- Job: the work surface of a liquid dispenser. It roofs a linear guide against spills and carries a waste trough.
- Datum: deck top z = 0; the housing wall behind it y = 0; x = 0 in the middle.
- Around it is a tray with a rim 3 mm higher. The rim's opening is 560 mm wide and reaches forward to y = -103. The tray's inner front face is at y = -110.
- The tray's front has a slit, 388 x 2.5 mm, at x = -32, z = -29.5, to be closed from behind.
- Four posts carry it at x = ±266, y = -72 and -24, each screwed on an M3 stud that is welded under the sheet.
- The guide's rail runs below it along y = -55, from x = -227 to 173; its blocks are 27 mm wide.
- An 8 mm thick riser travels behind it, between y = -9.5 and -1.5, from x = -216 to 162.
- Trough: 16 mm drain boss at (-12.5, -60), two M3 screws at (-17.5, -80) and (-7.5, -80).
- A hand leans on it with 50 N. Aqueous spills.
- 120 a year.

The posts are 532 mm apart, and a flat 1.5 mm sheet would sag between them under a hand. Folding both long edges down solves that. With a 35 mm skirt in front and a 22 mm lip behind, the section has about 18,000 mm⁴, and 50 N in the middle bends it by about 0.12 mm, besides the sheet's own sag between its folds.

The folds do other work too. The skirt hangs behind the slit and closes it. The lip makes liquid drip off at the rear edge, away from the guide.

The drain hole lies right over the guide's rail, and its 16.4 mm leaves a gap of 0.2 mm all round the boss. Through an open gap, a spill that creeps under the trough would drip onto the guide. So the trough is bedded on an unbroken 2 mm bead of neutral-cure silicone sealant, laid in a 20 mm circle round this hole. The bead's 200 mm³ are ample for the gap's 15 mm³. The trough's two screws are tightened while the silicone is wet, and they hold the trough; the silicone only seals. What comes out below is wiped off before the deck goes over the guide. The model below shows the sheet alone, without this bead and the four M3 studs for the posts, which are bought and welded on.

The sheet is 568 mm wide, so its sides lie 4 mm under the rim. The rear cut-out is 468 mm long, and its lip ends at y = -11, 1.5 mm from the riser. Small round reliefs end the lip's bend.

Aluminium 5052 folds well at a 1.5 mm radius. Laser and brake need no tool at 120 a year.

The part in OpenSCAD (millimetres):

```openscad
// Deck. Here z = 0 is the sheet's underside; the brief's datum, the deck's top, is at z = 1.5.

$fn = 96;
eps = 0.01;

CLINCH_D = 4.2;  // the shank of an M3 self-clinching nut
DECK_T = 1.5;
DECK_W = 568;
DECK_FRONT = -108.5;
DECK_BACK = -0.5;
DECK_R = 14;
SKIRT_L = 524;
SKIRT_H = 35;
LIP_H = 22;
GAP_L = 468;
GAP_Y = -11;
RELIEF = 2;
SLOT_X = -21;
ARM_WEB = 6;
ARM_LEDGE_W = 11;
TIP_X = SLOT_X + (ARM_WEB + ARM_LEDGE_W) / 2;
DRAIN_Y = -60;
DRAIN_HOLE_D = 16.4;  // 0.2 clear all round the trough's boss; a bead of silicone under the trough seals it
DRIP_SCREWS = [for (dx = [-5, 5]) [TIP_X + dx, -80]];

DECK_SKIRT_Y = DECK_FRONT + 2 * DECK_T;
DECK_LIP_Y = GAP_Y - 2 * DECK_T;
LIP_L = GAP_L - 2 * RELIEF;

// Plain holes that go through the sheet.
module holes(points, d) {
    for (p = points)
        translate([p.x, p.y, -eps])
            cylinder(d = d, h = DECK_T + 2 * eps);
}

// A right-angled flange, folded down towards +y.
// The bend begins at y = 0, with the sheet's top at z = 0; r: the bend's inner radius.
module flange(length, t, r, height) {
    rotate([90, 0, 90])
        linear_extrude(length, center = true) {
            intersection() {
                translate([0, -r - t])
                    difference() {
                        circle(r + t);
                        circle(r);
                    }
                translate([0, -r - t])
                    square(r + t);
            }
            translate([r, -height])
                square([t, height - r - t]);
            // root in the sheet
            translate([-eps, -t])
                square([2 * eps, t - eps / 10]);
        }
}

// The deck's flat top, from the bend of its skirt to the bend of its drip lip.
module deck_face() {
    difference() {
        hull() {
            for (s = [-1, 1])
                translate([s * (DECK_W / 2 - DECK_R), DECK_SKIRT_Y + DECK_R])
                    circle(DECK_R);
            translate([-DECK_W / 2, DECK_SKIRT_Y + DECK_R])
                square([DECK_W, DECK_BACK - DECK_SKIRT_Y - DECK_R]);
        }
        translate([-GAP_L / 2, DECK_LIP_Y])
            square([GAP_L, -DECK_LIP_Y]);
        for (s = [-1, 1])
            translate([s * (GAP_L - RELIEF) / 2, DECK_LIP_Y])
                circle(RELIEF / 2);
    }
}

// The black skirt closes the tray's slit from behind; the lip stiffens the rear edge and keeps drips off the rail.
module deck() {
    difference() {
        union() {
            linear_extrude(DECK_T)
                deck_face();
            translate([0, DECK_SKIRT_Y, DECK_T])
                rotate([0, 0, 180])
                    flange(SKIRT_L, DECK_T, DECK_T, SKIRT_H);
            translate([0, DECK_LIP_Y, DECK_T])
                flange(LIP_L, DECK_T, DECK_T, LIP_H);
        }
        holes(DRIP_SCREWS, CLINCH_D);
        holes([[TIP_X, DRAIN_Y]], DRAIN_HOLE_D);
    }
}

deck();
```
